This part ties a float's two folding arms to its plastic deck. Datum: axis of the instrument well, deck at z 0, y forward. A 165 mm instrument drops through the middle. The deck has M6 inserts at (±72, -83) and (±48, 105), each up to 1 mm out of place. Two arm forks, 34.5 mm wide, reach inboard to x ±60 at y 100; their undersides, and the arms' tails beside them, lie at z 8. Each has M6 threads from below at x 68 and 83. Four 16 mm posts with M6 threads stand at (±77, ±64), and two with 22 mm feet and M8 threads at (±98, 0). All are 30 mm long and end at z 40. The M8 pair must be tightened from above with the part on the boat. A fork can bring 72 N m about x and 22 N m about y. Wet use beside a compass; 200 a year.

Posts 30 mm long that end at z 40 ask for a 10 mm plate. I take 6061-T6, which is strong enough and not magnetic, laser cut, tumbled and anodised.

The outline is a horseshoe: a bow in front joins the two forks, and the rails run aft past the M8 posts, where they measure 27.5 mm from bore to edge. The bore is 173 mm with a 1.5 mm lead-in for the instrument. Deck holes are 8.5 mm for M6, which takes up the inserts' scatter.

Milling is kept to a few places. The front corners are sunk 2 mm to bring forks and arm tails to z 8. Under each M8 post a slot 13.2 mm wide and 5.5 mm deep keeps a 13 mm bolt head from turning, so a spanner on the post is enough. Only 4.5 mm of plate is left above it, which makes this the place to watch. The M6 screws of forks and posts are countersunk from below, so the frame lies flat.

CAD program (CadQuery, mm):

```python
"""Mount frame. A horseshoe round the well that ties the two forks together and carries the posts."""

import math

import cadquery as cq

WELL_Y = 662
ARM_Y = 762
HINGE_X = 113
PLAY = 0.1
FORK_W = 34.5
FORK_ROOT = -53
FORK_SCREW_X = (-45, -30)
FRAME_T, FRAME_HALF, FRAME_BOW_R, FRAME_LUG_R = 10, 102, 138, 11
FORK_SEAT_DEPTH, FORK_SEAT_PLAY, FORK_SEAT_R = 2, 1.5, 4.5  # a milled seat on each front corner takes the fork and the arm's tail
FRAME_BORE, FRAME_LEAD_IN, FRAME_RAIL_X, FRAME_RAIL_Y = 173, 1.5, 114, (-14, 14, 70)  # the frame is widest at the M8 posts
FRAME_SCREWS = ((72, -83), (48, 105))  # about the well's centre
FRAME_HOLE = 8.5  # wide, for the scatter of the moulding
POST_X = 98
BOLT_SLOT_W, BOLT_SLOT_L, BOLT_SLOT_DEPTH = 13.2, 22, 5.5  # under the frame, it keeps the bolt's head from turning
REST_X = 77
REST_Y = 64
M6_CLEAR = 6.6
M6_SINK = 13.5
M8 = 8
SIDES = (1, -1)  # starboard, port
FORK_SEAT = (HINGE_X + FORK_ROOT - FORK_SEAT_PLAY, ARM_Y - WELL_Y - FORK_W / 2 - FORK_SEAT_PLAY)
POSTS = [(s * POST_X, 0) for s in SIDES]
FRAME_SINKS = [(s * (HINGE_X + x), ARM_Y - WELL_Y) for s in SIDES for x in FORK_SCREW_X]
RESTS = [(s * REST_X, end * REST_Y) for end in (-1, 1) for s in SIDES]
UNDER = cq.Plane(origin=(0, 0, 0), xDir=(-1, 0, 0), normal=(0, 0, -1))

front, (lug_x, lug_y) = ARM_Y - WELL_Y + FORK_W / 2, FRAME_SCREWS[0]
mouth_x = lug_x - FRAME_LUG_R
mouth_y = -math.sqrt((FRAME_BORE / 2) ** 2 - mouth_x**2)  # where the bore opens into the mouth
bow_x = math.sqrt(FRAME_BOW_R**2 - front**2)  # where the bow meets the front edge
half = [
    (mouth_x, mouth_y),
    (mouth_x, lug_y - FRAME_LUG_R),
    (lug_x + FRAME_LUG_R, lug_y - FRAME_LUG_R),
    *zip((FRAME_RAIL_X, FRAME_RAIL_X, FRAME_HALF), FRAME_RAIL_Y),
    (FRAME_HALF, front),
    (bow_x, front),
]
frame = (
    cq.Workplane("XY")
    .polyline(half)
    .threePointArc((0, FRAME_BOW_R), (-bow_x, front))
    .polyline([(-x, y) for x, y in half[::-1]])
    .threePointArc((0, FRAME_BORE / 2), half[0])
    .close()
    .extrude(FRAME_T)
)
frame = frame.edges("|Z").filter(lambda e: e.Center().y < front - 1).fillet(FRAME_LUG_R - 1)
frame = frame.edges("|Z").filter(lambda e: e.Center().y > front - 1).fillet(3)

# leads the instrument into the well
lead_in = cq.Solid.makeCone(
    FRAME_BORE / 2 - 1,
    FRAME_BORE / 2 + FRAME_LEAD_IN,
    FRAME_LEAD_IN + 1,
    pnt=cq.Vector(0, 0, FRAME_T - FRAME_LEAD_IN - 1),
)
seat = (
    cq.Workplane("XY", origin=(*FORK_SEAT, FRAME_T - FORK_SEAT_DEPTH))
    .rect(FRAME_HALF, FRAME_HALF, centered=False)
    .extrude(FORK_SEAT_DEPTH)
    .edges("|Z")
    .fillet(FORK_SEAT_R)
)
frame = frame.cut(lead_in).cut(seat).cut(seat.mirror("YZ"))

# the holes and the bolt slots, from below
frame = (
    frame.copyWorkplane(cq.Workplane(UNDER))
    .pushPoints([(s * x, y) for s in SIDES for x, y in FRAME_SCREWS])
    .hole(FRAME_HOLE)
    .pushPoints(FRAME_SINKS + RESTS)
    .cskHole(M6_CLEAR, M6_SINK, 90)
    .pushPoints(POSTS)
    .slot2D(BOLT_SLOT_L, BOLT_SLOT_W, 90)
    .cutBlind(-BOLT_SLOT_DEPTH)
    .pushPoints(POSTS)
    .hole(M8 + PLAY)
)

result = frame
```
